A bulldozer's track frame rocks about 3° each way on a fixed steel shaft of 150 mm diameter, and two of these bushes carry it. They sit in a boss with a 170 mm bore, 366 mm long. From the boss's inner end, grease enters through the shaft at 182 mm and the load acts at 202 mm. At worst one boss carries the whole machine, 314 kN. Mud and water surround the joint, and it is greased by hand. With two bosses on each of 12 machines, 48 bushes are needed a year.

Slow rocking under a heavy load never builds an oil film, so I choose phosphor bronze on steel, fed with grease. The bush is turned from tube.

Each is 110 mm long. With one at each end of the boss, 146 mm stays free between them as a grease chamber, right where the grease enters. The load lies nearer the outer bush, which takes 314 × 147/256 = 180 kN. The chamfers and the grease groove leave 96 mm of its length to bear, and over 150 × 96 mm that is 12.5 MPa.

The outside is 0.09 mm over the boss's bore for a press fit, and the bore closes by as much when it goes in. It is therefore turned to 150.19 mm and ends at 150.10, a running play of 0.1 mm. Chamfers of 1 mm at both ends lead the bush in and the shaft through.

Rocking 3° slides the bush only 4 mm on the shaft, so with a plain bore the loaded side would stay shut and the grease would escape along the slack side. The bore therefore has a spiral groove 6 mm wide and 2 mm deep, cut on the lathe with a round-nosed tool at 50 mm pitch. It starts open at the end that faces the chamber and stops 10 mm short of the other, so each bush must be pressed in with the open end toward the chamber. Its two turns take 12 mm off the 108 mm that a plain bore would bear on.

The part in build123d (millimetres):

```python
"""Pivot bush."""

from functools import cache
from build123d import *

PLAY = 0.1
BUSH_PRESS = 0.09  # a bush's bore closes by as much as it goes in
PIVOT_D = 150


def outline(*corners):
    """A polygon; a third number at a corner is its radius."""
    with BuildSketch(mode=Mode.PRIVATE) as s:
        flat = [c[:2] for c in corners]
        left = sum(a[0] * b[1] - a[1] * b[0] for a, b in zip(flat, flat[1:] + flat[:1])) > 0
        Polygon(*(flat if left else flat[::-1]), align=None)
        for c in corners:
            if len(c) > 2:
                fillet(s.vertices().sort_by_distance((*c[:2], 0))[0], c[2])
    return s.sketch


def turned(*corners, mode=Mode.ADD):
    """Revolves corners (radius, z) about z."""
    revolve(Plane.XZ * outline(*corners), Axis.Z, mode=mode)


@cache
def make_bush(d, outer, length):
    r, big = (d + BUSH_PRESS) / 2, (outer + BUSH_PRESS) / 2
    with BuildPart() as p:
        turned((r + 1, 0), (big - 1, 0), (big, 1), (big, length - 1), (big - 1, length), (r + 1, length), (r, length - 1), (r, 1))
    return p.part


PIVOT_BUSH = (170, 110)
GROOVE = (6, 2, 50, 10)  # width, depth, pitch; it stops this far short of the closed end


def make_pivot_bush():
    """A spiral groove takes grease to the loaded side; it is open at z = 0, the end toward the grease chamber."""
    wide, deep, pitch, short = GROOVE
    nose = (wide ** 2 / 4 + deep ** 2) / 2 / deep  # the tool's radius
    with BuildPart() as p:
        add(make_bush(PIVOT_D + PLAY, *PIVOT_BUSH))
        with BuildLine():
            path = Helix(pitch, PIVOT_BUSH[1] - short + wide / 2, (PIVOT_D + PLAY + BUSH_PRESS) / 2 + deep - nose, (0, 0, -wide))
        with BuildSketch(Plane(path @ 0, z_dir=path % 0)):
            Circle(nose)
        sweep(path=path, is_frenet=True, mode=Mode.SUBTRACT)
    return p.part


result = make_pivot_bush()
```
